Two of the four rotors on a beginner's quadcopter turn clockwise seen from above and need this propeller, 60,000 a year, changed at home with one small screwdriver. It sits on a shaft whose collar, 4.4 mm across, runs from z = 0 to 1; above that a 3 mm stub reaches z = 8.25, with two flats 2.2 mm apart from z = 2 up and a 1.6 mm cross hole at z = 4.5, square to the flats, for a 1.4 x 7 tapping screw. Each must lift 0.7 N in the hover and 1.1 N at 4,700 rpm on 17.8 mN m, keep its tips within 94.7 mm of the axis, and pass over a motor cap 14.8 mm wide, centred 18.75 mm out, with its top at z = 5.75.

Low hover power wants the largest disc allowed, so the tips sweep a radius of 94.7 mm. Polypropylene bends in a strike where a stiffer plastic would snap, and it moulds thin blades.

The blades stand high on the hub. Their lowest edge, near 20 mm radius, is at about z = 8.2 and clears the motor cap by 2.4 mm. The chord falls from about 27 mm there to about 14 mm at the tip, and the blade angle from 16 to about 8 degrees, since the tip moves faster. Thickness tapers from 2 to 1 mm, and the tips' corners are rounded.

The bore is 0.04 mm free on the stub. Its flats take the torque, while the cross screw takes only the lift; the screw threads into 1.1 mm pilot holes in the hub. Above the stub the hub is cored to keep its walls thin, with a 1.4 mm vent through the top.

The anticlockwise propeller is this one's mirror image and fits the same shaft; put on here by mistake, it would push down instead of up and tip the craft over at take-off. So the top of each blade carries the letters CW near the hub, 3 mm tall and raised 0.2 mm, to be matched with those on the propeller taken off or on the one diagonally across. Both blades have them, which keeps the balance. The designer of the anticlockwise propeller is asked to mirror the shape without these letters, which would read backward, and to add CCW in the same place, as tall and as high.

The model, in build123d:

```python
"""Propeller CW."""

import functools
import math
from bisect import bisect
from build123d import *

DRAFT = 1
SLIM_DRAFT = 0.6  # on long tubes and ribs
LEAD_IN = 0.3
HUB_SCREW = (1.4, 7, 2.7, 1.15)
END_FLOAT = 0.25  # of the rotor, either way
COLLAR_H = 1
STUB_D = 3
STUB_FLATS = 2.2
FLATS_FROM = 2
SHAFT_TOP = 30
TUBE_TO = 21.5
BLADE_ROWS = [
    (0, (-9, 15.4), (9, 15.4), 2, 0.9),
    (6, (-9.3, 15.9), (9.8, 13.6), 1.9, 1),
    (12, (-9.2, 16), (13, 10.8), 1.8, 1.2),
    (19, (-9, 16), (17, 8.6), 1.6, 1.4),
    (27, (-8.6, 15.8), (16.6, 8.6), 1.5, 1.4),
    (42, (-8, 15.4), (14.5, 9.4), 1.3, 1.2),
    (58, (-7.3, 15), (12.4, 10.2), 1.2, 1),
    (76, (-6.6, 14.5), (10, 11.1), 1.1, 0.8),
    (96, (-6, 14), (7.5, 12), 1, 0.6),
]
PROP_R, BLADE_LAND, BLADE_NOSE, TIP_R = 94.5, 0.8, 0.25, 3.5
PROP_Z = TUBE_TO + END_FLOAT
HUB_D, HUB_H, HUB_PLAY, HUB_ROOF, HUB_VENT_D = 8, 17.1, 0.04, 2, 1.4
HUB_SCREW_Z, HUB_SCREW_Y, HUB_PILOT_D = 4.5, -3.2, 1.1
MARK_H, MARK_X, MARK_C_R = 0.2, (8.5, 12.4), (1.5, 0.9)  # the raised letters C and W: height, places along the blade, radii of the C
MARK_W = [(0, 0.5), (0.6, -1.5), (1.2, -1.5), (2.1, 1.5), (1.5, 1.5), (0.9, -0.5), (0.3, 1.5)]  # half the outline of the W


def lean(height, angle=DRAFT):
    return abs(height) * math.tan(math.radians(angle))


ON_BASE = (Align.CENTER, Align.CENTER, Align.MIN)


def post(d, z0, z1, at=((0, 0),), draft=DRAFT, mode=Mode.ADD):
    """Round bosses or core pins that are d across at z0 and taper toward z1."""
    low, high = (d / 2, d / 2 - lean(z1 - z0, draft))[:: 1 if z1 > z0 else -1]
    with Locations(*[(x, y, min(z0, z1)) for x, y in at]):
        if draft:
            Cone(low, high, abs(z1 - z0), align=ON_BASE, mode=mode)
        else:
            Cylinder(d / 2, abs(z1 - z0), align=ON_BASE, mode=mode)


def row_at(rows, x):
    """A table's sizes at x, on curves that pass through its rows and never overshoot them."""
    rates = [[(v - u) / (b[0] - a[0]) for u, v in zip(a, b)] for a, b in zip(rows, rows[1:])]
    slopes = [rates[0], *([2 * p * q / (p + q) if p * q > 0 else 0 for p, q in zip(a, b)] for a, b in zip(rates, rates[1:])), rates[-1]]
    k = min(max(bisect([row[0] for row in rows], x) - 1, 0), len(rows) - 2)
    h = rows[k + 1][0] - rows[k][0]
    t = (x - rows[k][0]) / h
    return [(1 + 2 * t) * (1 - t) ** 2 * a + t * (1 - t) ** 2 * h * p + t * t * (3 - 2 * t) * b + t * t * (t - 1) * h * q for a, b, p, q in zip(rows[k], rows[k + 1], slopes[k], slopes[k + 1])][1:]


def blade_stations():
    """Both blades of a clockwise propeller, tip to tip: x, the two edges from -y to +y, thickness, camber."""
    turned = [(-r, (-te[0], te[1]), (-le[0], le[1]), t, c) for r, le, te, t, c in BLADE_ROWS[:0:-1]]
    rows = [(x, *a, *b, t, c) for x, a, b, t, c in turned + BLADE_ROWS]
    tip, count = BLADE_ROWS[-1][0], 48
    places = [tip * (2 * k / count - 1) for k in range(count + 1)]
    return [(x, Vector(x, r[0], r[1]), Vector(x, r[2], r[3]), r[4], r[5]) for x in places for r in [row_at(rows, x)]]


def blade_section(a, b, thickness, camber):
    up, middle = Vector(0, 0, 1), (a + b) / 2
    top, under = ([a + up * s * BLADE_LAND / 2, middle + up * (camber + s * thickness / 2), b + up * s * BLADE_LAND / 2] for s in (1, -1))
    nose = Vector(0, BLADE_NOSE, 0)
    sides = (top, [top[2], b + nose, under[2]], under[::-1], [under[0], a - nose, top[0]])
    return Face(Wire([Edge.make_spline(side, parameters=[0, 1, 2]) for side in sides]))


def hub_screw_hole():
    """Across the hub: the seat for the head, and a pilot hole through both walls."""
    across = Plane((0, HUB_SCREW_Y, HUB_SCREW_Z), x_dir=(1, 0, 0), z_dir=(0, 1, 0))
    with BuildPart() as hole:
        for d, length in ((HUB_SCREW[2] + 0.4, -2), (HUB_PILOT_D, HUB_D)):
            with BuildSketch(across):
                Circle(d / 2)
            extrude(amount=length)
    return hole.part


def hub_bore():
    """The seat for the shaft's stub, round at its mouth and flatted above; beyond the stub it cores the hub, and ends in the vent."""
    d, flats, top = STUB_D + HUB_PLAY, STUB_FLATS + HUB_PLAY, SHAFT_TOP - PROP_Z
    with BuildPart() as room:
        post(d, COLLAR_H, top, draft=0)
        post(d, top, HUB_H - HUB_ROOF, draft=SLIM_DRAFT)
        with BuildSketch(Plane.YZ):
            half = [(d, 0), (d, FLATS_FROM + LEAD_IN), (d / 2, FLATS_FROM + LEAD_IN), (flats / 2, FLATS_FROM + 3 * LEAD_IN), (flats / 2, top), (flats / 2 - lean(HUB_H - top, SLIM_DRAFT), HUB_H)]
            Polygon(*half, *[(-y, z) for y, z in half[::-1]], align=None)
        extrude(amount=d, both=True, mode=Mode.INTERSECT)
        post(d + 2 * LEAD_IN, COLLAR_H, COLLAR_H + 1.5 * LEAD_IN, draft=45)
        post(HUB_VENT_D, HUB_H - HUB_ROOF, HUB_H + LEAD_IN, draft=SLIM_DRAFT)
    return room.part


def hand_mark(blades):
    """The letters CW for one blade. They follow its top, and their sides lie along the mould's draw."""
    with BuildPart() as mark:
        with BuildSketch():
            with Locations((MARK_X[0], 0)):
                Circle(MARK_C_R[0])
                Circle(MARK_C_R[1], mode=Mode.SUBTRACT)
                Polygon((0, 0), (2, -2), (2, 2), align=None, mode=Mode.SUBTRACT)
            with Locations((MARK_X[1], 0)):
                Polygon(*MARK_W, *[(-x, y) for x, y in MARK_W[:0:-1]], align=None)
        extrude(amount=HUB_H + MARK_H)
        add(Pos(0, 0, MARK_H) * blades, mode=Mode.INTERSECT)
    return mark.part


@functools.cache
def make_propeller_cw():
    stations = blade_stations()
    sections = [blade_section(*station[1:]) for station in stations]
    _, a, b, _, _ = stations[-1]
    with BuildPart() as propeller:
        loft(sections)
        with BuildSketch() as plan:  # the tips' corners are rounded
            half = [(PROP_R, a.Y - 0.6), (PROP_R, b.Y + 0.7), (0, 2 * b.Y + 15)]
            Polygon(*half, *[(-x, -y) for x, y in half], align=None)
            fillet(plan.vertices(), TIP_R)
        extrude(amount=HUB_H, mode=Mode.INTERSECT)
        mark = hand_mark(propeller.part)
        with PolarLocations(0, 2):  # on both blades, for balance; a mirrored twin needs its own letters
            add(mark)
        root = BLADE_ROWS[0][1][1] + BLADE_ROWS[0][4]
        post(HUB_D + 2 * lean(root, SLIM_DRAFT), root - 0.6, COLLAR_H, draft=SLIM_DRAFT)
        add(hub_bore(), mode=Mode.SUBTRACT)
        add(hub_screw_hole(), mode=Mode.SUBTRACT)
    return propeller.part


result = make_propeller_cw()
```
